The rear axle of a track frame slides in slots to tension the belt, and is then clamped by nuts at both ends. It is 20 mm in diameter and crosses a square tube with 2 mm walls, 36 mm apart inside; the slots are 20.2 mm high. Spacers 32 mm across press on the tube from outside with about 17 kN. This piece sits on the axle inside the tube, keeps the walls from folding in, and must travel with the axle; it goes in through the tube's open rear end. Water and mud get in as well. Make 80 a year.

Seventeen kilonewtons would simply bend two 2 mm walls inward, so the force needs a solid path between them. Each sleeve is faced to 0.4 mm less than the gap in its own tube: it slides freely while the nuts are loose, and the walls close on it as they are tightened. A single length of 35.6 mm for all would do so only in a tube of exact size. Ordinary welded tube may be 0.5 mm under size outside and 0.2 mm over in each wall; that leaves 35.1 mm, and such a sleeve is then 0.5 mm too long to go in. A tube as far off the other way leaves 36.9 mm, and its walls would have to bend in by 1.3 mm to reach the sleeve. So part the sleeves off 37 mm long, measure the gap in each finished tube, face its sleeve to 0.4 mm less and break the edges again, and lay the tube with its inner weld seam at the top or bottom, out of the sleeve's way. The model below is the sleeve as parted off; between those two tubes it ends up 34.7 to 36.5 mm long.

The slot takes away the middle of the contact, so only the parts above and below it bear. With an outside of 31 mm and 0.3 mm edge breaks that is about 160 mm², or 106 MPa on the tube wall. A 25 mm sleeve would keep some 40 mm² and press with over 400 MPa, more than mild steel stands. At 31 mm it also lies squarely behind the outer spacers and passes down the tube. The bore of 20.2 mm slips over the axle. It is a plain turned ring, so free-cutting steel with zinc does. The zinc goes on after the facing, which would cut it off the end, so mark each sleeve with its tube's number.

The part in FreeCAD (millimetres):

```python
"""Crush sleeve."""

import FreeCAD as App
import Part
from FreeCAD import Vector

TUBE = 40
TUBE_WALL = 2
SPACER_BORE = 20.2
# The rear nuts clamp the spine against it. Parted off 1 over the nominal gap, then faced to 0.4 less than the gap measured in its own tube
CRUSH_SLEEVE = (31, TUBE - 2 * TUBE_WALL + 1)


def half_section(points):
    """The face of a round piece, from (radius, z) points."""
    corners = [Vector(r, 0, z) for r, z in points]
    return Part.Face(Part.makePolygon(corners + corners[:1]))


def ring_section(bore, outside, z0, z1, edge=0.5):
    """A bush, with all four edges broken by so much."""
    a, b = bore / 2, outside / 2
    return [(a + edge, z0), (b - edge, z0), (b, z0 + edge), (b, z1 - edge), (b - edge, z1), (a + edge, z1), (a, z1 - edge), (a, z0 + edge)]


length = CRUSH_SLEEVE[1]
bore = SPACER_BORE
outside = CRUSH_SLEEVE[0]

section = half_section(ring_section(bore, outside, 0, length, 0.3))
result = section.revolve(Vector(0, 0, 0), Vector(0, 0, 1), 360)
Part.show(result)
```
